Job: pull a wire against a fixed copper bar when a terminal screw is turned. Datums are the bar's wire face and the screw's axis, which is square to it.

1. The bar is 8 mm wide and 2 mm thick and passes through this part. The M5 x 0.8 screw comes from the bar's other side and threads into this part.
2. Wires up to 25 mm² (6.5 mm) and pins 4 x 1.5 mm enter along the bar.
3. A bridge stands over this part: its legs are 4.2 mm either side of the axis, its underside 13.7 mm from the wire face.
4. The pocket is 13 mm wide. Behind the wire it is 8.9 mm deep; toward the mouth, from 3 to 5.6 mm off the axis, it is 11.9 mm deep over a width of 5.4.
5. The wire mouth is 7.6 mm wide and reaches 7.3 mm from the wire face. No wire may slip in behind this part when it is drawn up.
6. Clamping force is 1.8 kN. Make 3,000,000 a year.

A closed loop has to carry 1.8 kN and still give a decent thread. I stamp it from 2 mm DC01 strip and wrap it so that the ends lap at the top. The M5 thread runs through both layers, 4.05 mm or five pitches, so no separate nut is needed.

Inside, the loop is 8.6 mm wide to pass the 8 mm bar, and 9.05 mm high: 2 for the bar, 6.8 for the wire and a little play. It is 8 mm long, which leaves 0.2 mm to each bridge leg.

The floor narrows to 6.2 mm at the mouth end, to make room for the bend of a skirt. With its ends held by the side walls, bending there is 1800 x 10.6 / 8 / 4.13 = 577 N/mm², too much for soft strip, so the cage is case hardened, then nickel plated. The skirt, 6.6 mm wide, the full flat of the floor, reaches 7.3 mm behind the clamping face. Drawn right up to the bar, it covers the mouth to its rim. Beside it 0.5 mm is open on each side, or 0.7 with the cage pushed over, and even a 0.5 mm² wire measures 0.8. The pocket of the brief has room only for a skirt 5 mm long and 4.8 mm wide. That leaves 2.3 mm of the mouth open below and 1.4 mm on each side, so solid wire up to 4 mm² can slip in behind and stay loose however hard the screw is turned.

I therefore ask the shell's designer to make the pocket under the skirt 14.2 mm deep, which is 6.8 for the wire, 7.3 for the skirt and 0.1 of play, and 7.2 mm wide. The shell's hollow beyond that pocket, now 13 mm from the wire face, must then start at 15.4 mm, which leaves a wall of 1.2 mm. Without this the skirt, too wide for the deep part of the pocket, lands at 8.9 mm. The cage then opens only 8.9 - 7.3 = 1.6 mm, and even a solid 2.5 mm² wire, which measures 1.8, can't enter.

The model, in FreeCAD:

```python
"""Cage. Its floor lies on z = 0; the strip's ends lap at the top, and the thread runs through both."""

import math

import FreeCAD as App
import Part
from FreeCAD import Vector

SCREW_D = 5
CAGE_W = 8.6
SKIRT_W = 6.6  # the full flat of the floor
SKIRT_L = 7.3  # covers the mouth to its rim when the cage is drawn right up
CAGE_T = 2
CAGE_R = 1
CAGE_H = 13.1
CAGE_LAP = 3.6
CAGE_END, CAGE_STEP = 4, (2.2, 3)  # the floor is set back for the skirt's bend
CAGE_SIDE, CAGE_TOP, CAGE_UNDER = (CAGE_W + CAGE_T) / 2, CAGE_H - CAGE_T / 2, CAGE_H - 1.5 * CAGE_T - 0.05
CAGE_LOOP = [(CAGE_LAP, CAGE_UNDER), (-CAGE_SIDE, CAGE_UNDER), (-CAGE_SIDE, -CAGE_T / 2), (CAGE_SIDE, -CAGE_T / 2),
             (CAGE_SIDE, CAGE_TOP), (-CAGE_LAP, CAGE_TOP)]
SKIRT_Y = CAGE_STEP[0] + CAGE_R + CAGE_T / 2
SKIRT = [(0, -CAGE_T / 2), (SKIRT_Y, -CAGE_T / 2), (SKIRT_Y, -SKIRT_L)]


def outline(corners):
    """A face from its corners, each a point and a radius; round corners are square, and the first is sharp."""
    edges = []
    last = corners[0][0]
    for i in range(1, len(corners)):
        point, radius = corners[i]
        if radius:
            back = (corners[i - 1][0] - point).normalize() * radius
            ahead = (corners[(i + 1) % len(corners)][0] - point).normalize() * radius
            middle = point + (back + ahead) * (1 - math.sqrt(0.5))
            edges.append(Part.LineSegment(last, point + back).toShape())
            edges.append(Part.Arc(point + back, middle, point + ahead).toShape())
            last = point + ahead
        else:
            edges.append(Part.LineSegment(last, point).toShape())
            last = point
    edges.append(Part.LineSegment(last, corners[0][0]).toShape())
    return Part.Face(Part.Wire(edges))


def strip_outline(path, thickness, radius):
    """A bent strip seen on edge, from its centre line and inside radius. Its bends are square."""
    points = [Vector(x, y, 0) for x, y in path]
    steps = [(b - a).normalize() for a, b in zip(points, points[1:])]
    half = thickness / 2
    left, right = [], []
    for i, point in enumerate(points):
        if i in (0, len(points) - 1):
            step = steps[0] if i == 0 else steps[-1]
            across = Vector(-step.y, step.x, 0) * half
            left.append((point + across, 0))
            right.append((point - across, 0))
        else:
            step = steps[i - 1] + steps[i]
            across = Vector(-step.y, step.x, 0) * half
            turn = 1 if steps[i - 1].cross(steps[i]).z > 0 else -1
            left.append((point + across, radius + half - turn * half))
            right.append((point - across, radius + half + turn * half))
    return outline(left + right[::-1])


loop = strip_outline(CAGE_LOOP, CAGE_T, CAGE_R)
loop.Placement = App.Placement(Vector(-CAGE_END, 0, 0), App.Rotation(Vector(1, 1, 1), 120))
cage = loop.extrude(Vector(2 * CAGE_END, 0, 0))

cage = cage.cut(Part.makeBox(CAGE_END - CAGE_STEP[0], 2 * CAGE_W, CAGE_STEP[1] + CAGE_T,
                             Vector(CAGE_STEP[0], -CAGE_W, -CAGE_T)))

skirt = strip_outline(SKIRT, CAGE_T, CAGE_R)  # keeps wires from behind the floor
skirt.Placement = App.Placement(Vector(0, SKIRT_W / 2, 0), App.Rotation(Vector(1, 0, 0), 90))
cage = cage.fuse(skirt.extrude(Vector(0, -SKIRT_W, 0))).removeSplitter()

cage = cage.cut(Part.makeCylinder(SCREW_D / 2, 3 * CAGE_T, Vector(0, 0, CAGE_H - 3 * CAGE_T)))

result = cage
Part.show(result)
```
